- Covers the open middle of a vise's jaw guide, between the two jaws, against chips and coolant.
- Datum: vise axis, body's top face z 0; jaws travel along X.
- Body: guide mouth 78 mm wide across Y; flat tops beyond it out to y ±52, then sides that fall away at 30 degrees from upright. M5 threads at y ±45, slightly countersunk.
- Jaws: low inner ends pass underneath up to z −0.3. Their upper ends come in to x ±13.5 when shut and stand up to z 5.5.
- Top jaws pass from z 3.5 upward.
- No clamping load; falling chips and coolant jets only.
- 600 a year.

With the jaws shut there are 27 mm between their upper ends, so the strip is 24 mm wide and keeps 1.5 mm clear on each side. At 2.5 mm thick it stays 1 mm below the top jaws.

It carries no working load but bridges 78 mm and gets hit by chips, so plain C45 is enough, blackened. A laser cuts the blank; a fixture then holds it for trimming and bevelling.

The long edges are bevelled at 45 degrees above a 0.3 mm land, so chips slide off instead of packing against the jaws. The ends carry on the slope of the body's sides and leave no ledge there.

Two countersunk M5 screws hold it. Their 10.4 mm sinks use almost the whole thickness, which keeps the heads flush.

The part in FreeCAD (millimetres):

```python
"""Centre strip."""

import math
import FreeCAD as App
import Part
from FreeCAD import Vector

SIDE = 160
HEIGHT = 78.5
SKIRT = 30
LEAN = 30  # the long sides, from upright
HALF = SIDE / 2
TAN_LEAN = math.tan(math.radians(LEAN))


def slope_y(z):
    """Half the body's width at a height on its slopes."""
    return HALF - (z - SKIRT) * TAN_LEAN


STRIP_W, STRIP_T, STRIP_LAND, STRIP_FACET, STRIP_SCREW_Y, STRIP_SINK_D = 24, 2.5, 0.3, 0.8, 45, 10.4
CLEAR = {5: 5.5, 6: 6.6, 10: 11}


def both_sides(*corners):
    """A symmetric outline from its right half."""
    return [*corners, *((-u, v) for u, v in reversed(corners))]


FACET_Y = slope_y(HEIGHT + STRIP_T - STRIP_LAND - STRIP_FACET)

outline = both_sides((STRIP_W / 2, 0), (STRIP_W / 2, STRIP_LAND), (STRIP_W / 2 - STRIP_T + STRIP_LAND, STRIP_T))
points = [Vector(x, -slope_y(HEIGHT), z) for x, z in outline]
strip = Part.Face(Part.makePolygon(points + points[:1])).extrude(Vector(0, 2 * slope_y(HEIGHT), 0))

# the ends carry on the body's slopes, up to a chamfer
outline = both_sides((slope_y(HEIGHT), 0), (slope_y(HEIGHT), STRIP_LAND), (FACET_Y, STRIP_T - STRIP_FACET), (FACET_Y - STRIP_FACET, STRIP_T))
points = [Vector(-STRIP_W / 2, y, z) for y, z in outline]
strip = strip.common(Part.Face(Part.makePolygon(points + points[:1])).extrude(Vector(STRIP_W, 0, 0)))

hole_r, sink_r = CLEAR[5] / 2, STRIP_SINK_D / 2
for y in (-STRIP_SCREW_Y, STRIP_SCREW_Y):
    strip = strip.cut(Part.makeCylinder(hole_r, STRIP_T + 2, Vector(0, y, -1)))
    # a 90 degree countersink is as deep as it is wider than the hole
    strip = strip.cut(Part.makeCone(sink_r, hole_r, sink_r - hole_r, Vector(0, y, STRIP_T), Vector(0, 0, -1)))

result = strip
Part.show(result)
```
